- A robot's mast lifts off for transport. This part holds the three cable sockets at its foot, where the mast's leads plug in.
- Datum: centre of the foot's top face, which is 141 x 52 mm. A pocket in it, 110 x 42 mm, takes the sockets' backs and cables.
- M4 threads in the face at x = ±62.5.
- The mast slides down over it; its inside is 142 x 53 mm, and it must not catch.
- Sockets: two with an M16 thread, a 20 mm flange above and a 19 mm hexagon nut below. One coaxial socket with a 6.35 mm thread and 8 mm nuts.
- The two large sockets belong at x = ±22, over cable passages. All three are plugged by hand through a door.
- Load: plugging force only, some tens of newtons.
- Quantity: 300 a year.

The plate only has to hold three sockets against a hand's push, so it is a flat piece of 5052-H32, 2 mm thick, laser-cut and tumbled.

It measures 138 x 49 mm with 4 mm corners. That covers the pocket, and leaves 2 mm to the mast on every side, so the mast slides past without catching.

The large sockets go through 16.2 mm holes at ±22. That leaves 24 mm between their 20 mm flanges, room for fingers. The coaxial socket has a 6.6 mm hole at x = -44. There its nut is about 7 mm clear of the next flange, and still lies over the pocket, which ends at 55.

Two 4.5 mm holes at ±62.5 take the M4 screws into the solid ends of the foot. All holes lie on one line, so the plate is the same front and back, and the sockets can be mounted on it at the bench.

CAD program (CadQuery, mm):

```python
"""Socket plate."""

import cadquery as cq

CLEAR = {3: 3.4, 4: 4.5, 5: 5.5, 6: 6.6, 8: 9}
SHEET_T = 2
FOOT_CABLE = (22, 20)
SOCKET_PLATE = (138, 49)
SOCKET_SCREW_X = 62.5
MAST_SOCKET = (16, 15, 20, 4)
SMA_X = -44

plate = (
    cq.Workplane("XY")
    .rect(*SOCKET_PLATE)
    .extrude(SHEET_T)
    .edges("|Z")
    .fillet(4)
)
for x, d in ((FOOT_CABLE[0], MAST_SOCKET[0] + 0.2), (SOCKET_SCREW_X, CLEAR[4])):
    plate = plate.cut(
        cq.Workplane("XY").pushPoints([(-x, 0), (x, 0)]).circle(d / 2).extrude(SHEET_T)
    )
plate = plate.cut(
    cq.Workplane("XY").center(SMA_X, 0).circle(CLEAR[6] / 2).extrude(SHEET_T)
)

result = plate
```
